Two spray-boom tubes of a drone meet under its plastic tank and need one support, 500 a year. From the point where their axes cross, each 14 mm tube rises outward by 5°, starts 42 mm out and has a hole for an M3 cross bolt 60 mm out. Above, the heads of four M5 inserts in the tank form a level face at z = 26, at (±35, ±16) mm, and the tank's moulding can shift them by up to 1.8 mm against each other. A tube bends at about 18 N on its end, 1,115 mm out. The support must outlast that, and a bent tube must be quick to change. Spray chemicals run over it constantly.

At 500 a year a block this thick and simple does not repay a mould, so I mill the bracket from acetal plate, which spray chemicals and water leave alone.

The body is a shallow V that follows both tubes, 18 mm square in section along them and 15.5 mm high by 18 mm wide between the lugs. Each tube slides into a reamed socket 14.03 mm wide and 36 mm deep, and a single M3 bolt keeps it there. When a tube gives, 18 N on a lever of about 1,037 mm makes 18.7 N m at the socket's mouth. Over 36 mm of depth that presses with some 6 MPa at most, which acetal bears easily, so the tube is lost and the bracket stays.

Two lugs rise to the tank. Each ends in a foot 44 mm long and 6 mm thick with two screws, spread across the boom so that it cannot rock. The screw holes are 7 mm for M5, which takes up the tank's scatter. Flanged heads cover them.

CAD program (FreeCAD, mm):

```python
"""Boom bracket."""

import math
import FreeCAD as App
import Part
from FreeCAD import Vector

CLEAR_M3 = 3.4
LOOSE_M5 = 7  # it lets a screw float 1 each way, and takes up the scatter of a large moulding
TANK_Z = 244
INSERT_HEAD = (11, 1)
BOOM_Z = 217
BOOM_RISE = 5
BOOM_D = 14
BOOM_START = 42
BOOM_BOLT = 60
BRACKET_L, BRACKET_W, BRACKET_H, BRACKET_LUG, BRACKET_SCREW = 78, 18, 18, 12, 35
BRACKET_FOOT, BRACKET_SEAT, BRACKET_SPREAD = 44, 6, 16  # each lug ends in a foot with two screws
BRACKET_TOP, BOOM_SOCKET = TANK_Z - INSERT_HEAD[1] - BOOM_Z, BOOM_D + 0.03

BRACKET_SCREWS = [(x, y) for x in (-BRACKET_SCREW, BRACKET_SCREW) for y in (-BRACKET_SPREAD, BRACKET_SPREAD)]


def boom_frame(side, s):
    """On a boom half, s from the middle; x stays towards the right."""
    turn = App.Rotation(Vector(0, 1, 0), -side * BOOM_RISE)
    return App.Placement(turn.multVec(Vector(side * s, 0, 0)), turn)


def bracket_outline():
    """A shallow V under two lugs, (x, z)."""
    rise = math.radians(BOOM_RISE)
    along = lambda s, h: (s * math.cos(rise) - h * math.sin(rise), s * math.sin(rise) + h * math.cos(rise))
    h = BRACKET_H / 2
    inner, outer = BRACKET_SCREW - BRACKET_LUG / 2, BRACKET_SCREW + BRACKET_LUG / 2
    half = [(inner, inner * math.tan(rise) - h / math.cos(rise)), along(BRACKET_L, -h), along(BRACKET_L, h),
            (outer, outer * math.tan(rise) + h / math.cos(rise)), (outer, BRACKET_TOP), (inner, BRACKET_TOP), (inner, h)]
    return half + [(-x, z) for x, z in half[::-1]]


outline = bracket_outline()
points = [Vector(x, -BRACKET_W / 2, z) for x, z in outline]
body = Part.Face(Part.makePolygon(points + points[:1])).extrude(Vector(0, BRACKET_W, 0))

# the inside corners at the roots of the lugs
roots = [e for e in body.Edges if abs(e.CenterOfMass.y) < 0.01
         and min(abs(e.CenterOfMass.z - outline[i][1]) for i in (3, 6)) < 0.01]
body = body.makeFillet(6, roots)

feet = [Part.makeBox(BRACKET_LUG, BRACKET_FOOT, BRACKET_SEAT,
                     Vector(x - BRACKET_LUG / 2, -BRACKET_FOOT / 2, BRACKET_TOP - BRACKET_SEAT))
        for x in (-BRACKET_SCREW, BRACKET_SCREW)]
body = body.multiFuse(feet).removeSplitter()

holes = []
for side in (-1, 1):
    socket = Part.makeCylinder(BOOM_SOCKET / 2, BRACKET_L + 1 - BOOM_START, Vector(0, 0, 0), Vector(side, 0, 0))
    holes.append(socket.transformed(boom_frame(side, BOOM_START).toMatrix()))
    bolt = Part.makeCylinder(CLEAR_M3 / 2, BRACKET_W, Vector(0, -BRACKET_W / 2, 0), Vector(0, 1, 0))
    holes.append(bolt.transformed(boom_frame(side, BOOM_BOLT).toMatrix()))
for x, y in BRACKET_SCREWS:
    holes.append(Part.makeCylinder(LOOSE_M5 / 2, BRACKET_TOP, Vector(x, y, 0)))

for hole in holes:
    body = body.cut(hole)

result = body.removeSplitter()
Part.show(result)
```
